Two rectangular tubes lie one on the other and form an arm that carries a support roller near its tip. The lower is 80 × 60 mm, the upper 80 × 40 mm, and both end in the same plane. Your piece closes the two ends and gives the roller's fork its outer fixing.

Datum: the tube ends, at the middle of the arm's underside. The fork plate lies flat against that underside. It has two M8 screws 14 mm either side of the middle, 7.5 mm beyond the tube ends, which reach 8 mm up into your piece. Its edge is 18 mm beyond the tube ends.

The roller presses up with 3 kN, half of it here; the screws are pulled by at most 0.3 kN. Shop air, with oil mist. There are two arms on each of 20 machines, so 40 a year.

Closing the tubes would need only thin sheet. The two upright screws set the thickness: their line lies 7.5 mm beyond the tube ends, so a 15 mm plate puts them exactly in its middle, with 3.5 mm of steel on each side of an M8 thread.

The cap is S235 plate, cut to 80 × 100 mm to match the stacked tubes and welded to both, which also ties them together at the tip. Its corners are clipped by 3 mm. It ends 3 mm short of the fork plate.

The threads are blind, 12 mm deep from the lower edge, for screws that enter by 8 mm. That is one diameter, and plenty for 0.3 kN. The roller's 1.5 kN goes straight up through the lower edge, which is flush with the tube so that the fork plate bears on both. The weld between them on the underside lies beneath the fork plate, so it is ground flush. The threads are drilled and tapped after that, as the seam runs only 3.5 mm from them.

The model, in FreeCAD:

```python
"""Outrigger cap, drawn lying flat: y points up from the arm's underside, z through the thickness. Both faces are alike, so z = 0 can be taken as the tube ends."""

import math
import FreeCAD as App
import Part
from FreeCAD import Vector

PITCH = {6: 1, 8: 1.25, 10: 1.5, 12: 1.75, 16: 2, 20: 2.5, 24: 3}  # ISO metric coarse
RUN_OUT, DRILL_POINT = 3, 118  # pitches drilled past a blind thread; point angle
PLATFORM_NOSE = -505
OUTRIGGER_TIP = -1122
OUTRIGGER_HEEL = -250
OUTRIGGER_CAP_T = 15
UPPER_OUTRIGGER = (PLATFORM_NOSE - OUTRIGGER_TIP, 80, 40, 3)
LOWER_OUTRIGGER = (OUTRIGGER_HEEL - OUTRIGGER_TIP, 80, 60, 5)
FORK_GRID = (99, 28)
FRONT = Vector(0, -1, 0)


def both_halves(half):
    return [(u, v) for u, v in half] + [(-u, v) for u, v in reversed(half)]


def holes(shape, points, d, depth, out):
    return shape.cut([Part.makeCylinder(d / 2, depth, point, -out) for point in points])


def blind_threads(shape, points, d, depth, out):
    core, drilled = (d - PITCH[d]) / 2, depth + RUN_OUT * PITCH[d]
    shape = holes(shape, points, d, depth, out)
    shape = holes(shape, points, 2 * core, drilled, out)
    tip = core / math.tan(math.radians(DRILL_POINT / 2))
    return shape.cut([Part.makeCone(core, 0, tip, point - out * drilled, -out) for point in points])


def outline(points):
    corners = [Vector(x, y, 0) for x, y in points]
    return Part.Face(Part.makePolygon(corners + corners[:1]))


def end_cap(w, h, t, corner):
    half = [(w / 2 - corner, 0), (w / 2, corner), (w / 2, h - corner), (w / 2 - corner, h)]
    return outline(both_halves(half)).extrude(Vector(0, 0, t))


cap = end_cap(LOWER_OUTRIGGER[1], LOWER_OUTRIGGER[2] + UPPER_OUTRIGGER[2], OUTRIGGER_CAP_T, UPPER_OUTRIGGER[3])
cap = blind_threads(cap, [Vector(side * FORK_GRID[1] / 2, 0, OUTRIGGER_CAP_T / 2) for side in (-1, 1)], 8, 12, FRONT)

result = cap.removeSplitter()
Part.show(result)
```
